Five loose fittings of a tyre pump must hang together from one hook of 1.5 mm spring wire and come off by hand. They are two cone nozzles, 10 mm in diameter and 30 mm long with a 3 mm bore; a ball needle, 8.2 mm with a 3 mm bore; a valve adapter, 8.2 mm with a 4.2 mm bore; and a clip with a flat plate, 3 mm thick, that has a 4 mm hole and must hang clear of the cones. From the plate's near side, 45 mm below the hole, a nipple 7.7 mm in diameter stands out 10 mm toward the cones. Each bore offers at least 5 mm of depth, a pull of roughly 6 N should free a nozzle, nothing may rattle off in use from −10 to +40 °C, and the part is made 100,000 times a year.

Soft pegs can hold every fitting by its own bore, so one TPU moulding, with flat arms 2 mm thick and parted on their middle plane, does the whole job.

- **Pegs.** Each is 5 mm long in the bore and ends in a barb 0.25 mm oversize: 3.25 mm for the 3 mm bores, 4.45 mm for the adapter. The 6 N release is to be tested.
- **Arms.** Two carry the cones; the third carries needle and adapter back to back. The cone pegs lie parallel, 11.1 mm apart, so the 10 mm cones clear each other by 1 mm.
- **Clip button.** Its 4 mm neck fills the plate's hole and a 4.8 mm head snaps through. It holds the plate 7 mm from the middle plane, 2 mm clear of the cones. The clip's nipple reaches 3 mm past that plane: hanging straight down it clears the nearer cone's tip by 4 mm, but a swing of about 14° brings it against the other cone.
- **Eye.** The 1.2 mm hole stretches over the 1.5 mm wire and grips it.

The part in CadQuery (millimetres):

```python
"""Tether. Flat in x and y, hung at its origin: a tail, three arms that end in pegs, and a button for the clip."""

from math import atan2, cos, degrees, dist, radians, sin, tan
import cadquery as cq

DRAFT = 1.5
TETHER_T, TETHER_W, TETHER_HUB, LEAN = 2, 3, 8, 36
TETHER_EYE = 1.2  # stretched over the wire
TETHER_TAIL, CONE_ROOTS, NEEDLE_ROOT = (-4.5, 17), [(19, -15), (0.5, -21.5)], (30.5, -22.5)
TETHER_WEB = [(-2, 8), (-1, -4), (4.5, -6), (10.5, -14), (15, -12), (26, -19), (12.5, -5)]
BUTTON_AT, BUTTON_D, BUTTON_H, BUTTON_STEM, BUTTON_BITE = (0, -6), 6.5, 7, 4, 0.8  # on the tether's back, for the clip
PEG_D, PEG_L, PEG_GAP = 3, 5, 2.5
PEG_STEM, PEG_BITE = 2.6, 0.25  # a peg's soft barb exceeds the bore by the bite
ADAPTER_BORE = 4.2
JAW_T = 3


def peg(bore, end, turn):
    """A peg from an arm's end, turned from -y, with one soft barb that bites in the bore."""
    stem, neck, barb = PEG_STEM / 2, (bore + 0.04) / 2, (bore + PEG_BITE) / 2
    tip = PEG_GAP + PEG_L
    return (
        cq.Workplane("XY")
        .polyline(
            [
                (0, 0),
                (stem, 0),
                (stem, -PEG_GAP),
                (neck, -PEG_GAP),
                (neck, -(tip - 2)),
                (barb, -(tip - 2)),
                (barb - 2 * tan(radians(7)), -tip),
                (0, -tip),
            ]
        )
        .close()
        .revolve(360, (0, 0), (0, 1))
        .rotate((0, 0, 0), (0, 0, 1), turn)
        .translate((*end, 0))
    )


def flat(at=(0, 0)):
    """The workplane on the tether's back, centred at a point."""
    return cq.Workplane("XY", origin=(*at, -TETHER_T / 2))


knees = [(x - 7 * cos(radians(LEAN)), y + 7 * sin(radians(LEAN))) for x, y in CONE_ROOTS]
strokes = [((0, 0), end) for end in (TETHER_TAIL, NEEDLE_ROOT, *knees)] + list(zip(knees, CONE_ROOTS))

tether = flat().polyline(TETHER_WEB).close().extrude(TETHER_T)
for center in ((0, 0), BUTTON_AT):
    tether = tether.union(flat(center).circle(TETHER_HUB / 2).extrude(TETHER_T))
for start, end in strokes:
    middle = ((start[0] + end[0]) / 2, (start[1] + end[1]) / 2)
    angle = degrees(atan2(end[1] - start[1], end[0] - start[0]))
    arm = flat(middle).slot2D(dist(start, end) + TETHER_W, TETHER_W, angle).extrude(TETHER_T)
    tether = tether.union(arm)
tether = tether.cut(flat().circle(TETHER_EYE / 2).extrude(TETHER_T))

for end in (*CONE_ROOTS, NEEDLE_ROOT):
    tether = tether.union(peg(PEG_D, end, -LEAN))
tether = tether.union(peg(ADAPTER_BORE, NEEDLE_ROOT, 180 - LEAN))

jaw_end = BUTTON_H + JAW_T
barb = (BUTTON_STEM + BUTTON_BITE) / 2
button = (
    cq.Workplane("XZ", origin=(*BUTTON_AT, 0))
    .polyline(
        [
            (0, 0),
            (BUTTON_D / 2, 0),
            (BUTTON_D / 2 - BUTTON_H * tan(radians(DRAFT)), -BUTTON_H),
            (BUTTON_STEM / 2, -BUTTON_H),
            (BUTTON_STEM / 2, -jaw_end),
            (barb, -jaw_end),
            (barb - 2 * tan(radians(20)), -(jaw_end + 2)),
            (0, -(jaw_end + 2)),
        ]
    )
    .close()
    .revolve(360, (0, 0), (0, 1))
)

result = tether.union(button)
```
